The ram lifts and carries the seat of a hydraulic barber chair, and lets it turn. Heights are from the pocket floor on which it stands when lowered.

- Seat: 26 mm socket, taper 1:13, 30 mm deep, held by an M8 screw; post top at 363 mm
- Guide and seals: 26 mm bore, from 118 to 299 mm
- Sleeve's foot at 118 mm, with a 1 mm chamfer; it must stop the ram at 112 mm of lift, through a DIN 7993 A26 snap ring
- A 3 mm wide glide ring at 137 mm seals the oil below; an overflow groove spans 140 to 144 mm. From 110 mm of lift, oil under the ram must escape into it

Load is 1,962 N, up to 100 mm off axis, so 196 Nm; oil 3.7 MPa. It slides and turns through rubber seals for 40,000 lifts. We build 10,000 a year.

At 26 mm, 196 Nm bends the bar by 196,000 / 1,710 = 115 MPa, so plain C45 is strong enough. The seals decide the surface: it is ground to 25.92 mm, polished and hard-chromed 0.02 mm thick.

The ram is one bar 363 mm long, with the taper and M8 thread cut directly in its end. A 7 mm cross hole lies 18 mm below the top; even the full moment there gives only about 240 MPa.

The overflow needs no valve. A 5 mm drilling runs 32 mm up from the foot and meets a 1.5 mm side hole at 29 mm. At 110 mm of lift, the upper edge of that hole's mouth reaches the groove at 140 mm. The mouth is countersunk to only 2 mm, narrower than the glide ring that crosses it.

A half-round groove 5.6 mm above the foot holds the snap ring, which meets the sleeve's chamfer 2 mm of lift later.

The model, in FreeCAD:

```python
"""Ram."""

import FreeCAD as App
import Part
from FreeCAD import Vector
from math import sqrt

HEIGHT, STROKE = 380, 110
TRAVEL = STROKE + 2  # the overflow ends the stroke, 2 mm before the stop ring would
DECK = 149
POCKET_FLOOR = 17
PASSAGE_D = 5
RAM_D, TAPER, TAPER_L, RAM_TAP = 26, 13, 30, 12  # seat socket: 26 mm, taper 1:13, M8
CROSS_D, CROSS_SINK, CROSS_DROP = 7, 8.5, 18
RAM_PLAY, RING_WIRE, RING_SLOT, DRILLING_L, BLEED_D, BLEED_MOUTH = 0.08, 2, 2.2, 32, 1.5, 2
SLEEVE_FOOT = 14
OVERFLOW_GROOVE = (29, 4)
OVERFLOW_Z = 24
SLEEVE_Z = DECK - SLEEVE_FOOT
RAM_L = HEIGHT - POCKET_FLOOR
RING_Z = SLEEVE_Z - TRAVEL - RING_WIRE / 2 * (sqrt(2) - 1) - POCKET_FLOOR  # the stop ring meets the sleeve's chamfer at full travel
BLEED_Z = SLEEVE_Z + OVERFLOW_Z - (OVERFLOW_GROOVE[1] + BLEED_MOUTH) / 2 - STROKE - POCKET_FLOOR  # and the bleed hole the overflow at full stroke
CROSS_R = (RAM_D - RAM_PLAY - (TAPER_L - CROSS_DROP) / TAPER) / 2

d = RAM_D - RAM_PLAY  # under the hard chrome
tip_d = d - TAPER_L / TAPER
ram = Part.makeCylinder(d / 2, RAM_L - TAPER_L).fuse(
    Part.makeCone(d / 2, tip_d / 2, TAPER_L, Vector(0, 0, RAM_L - TAPER_L))
)
end_edges = [e for f in ram.Faces if isinstance(f.Surface, Part.Plane) for e in f.Edges]
ram = ram.makeChamfer(0.8, end_edges)

top = Vector(0, 0, RAM_L)
down = Vector(0, 0, -1)
ram = ram.cut(Part.makeCylinder(8 / 2, RAM_TAP, top, down))
ram = ram.cut(Part.makeCone(10 / 2, 0, 10 / 2, top, down))
ram = ram.cut(Part.makeCylinder(6.8 / 2, CROSS_DROP, top, down))

# cross hole, countersunk at both ends
sink_y = CROSS_R - (CROSS_SINK - CROSS_D) / 2
cross_z = RAM_L - CROSS_DROP
cross = Part.makeCylinder(CROSS_D / 2, 2 * sink_y, Vector(0, -sink_y, cross_z), Vector(0, 1, 0))
sinks = []
for side in (-1, 1):
    outward = Vector(0, side, 0)
    sinks += [
        Part.makeCone(CROSS_D / 2, CROSS_SINK / 2, CROSS_R - sink_y, Vector(0, side * sink_y, cross_z), outward),
        Part.makeCylinder(CROSS_SINK / 2, d / 2 - CROSS_R, Vector(0, side * CROSS_R, cross_z), outward),
    ]
cross = cross.multiFuse(sinks)

# half-round groove for DIN 7993 A26
groove = Part.makeTorus((RAM_D - RING_WIRE + RING_SLOT) / 2, RING_SLOT / 2, Vector(0, 0, RING_Z))

ram = ram.cut(cross).cut(groove).cut(Part.makeCylinder(PASSAGE_D / 2, DRILLING_L))

# its mouth is polished, and narrower than the glide ring that it crosses
mouth = Vector(0, -d / 2, BLEED_Z)
inward = Vector(0, 1, 0)
ram = ram.cut(Part.makeCylinder(BLEED_D / 2, d / 2, mouth, inward))
ram = ram.cut(Part.makeCone(BLEED_MOUTH / 2, 0, BLEED_MOUTH / 2, mouth, inward))

result = ram.removeSplitter()
Part.show(result)
```
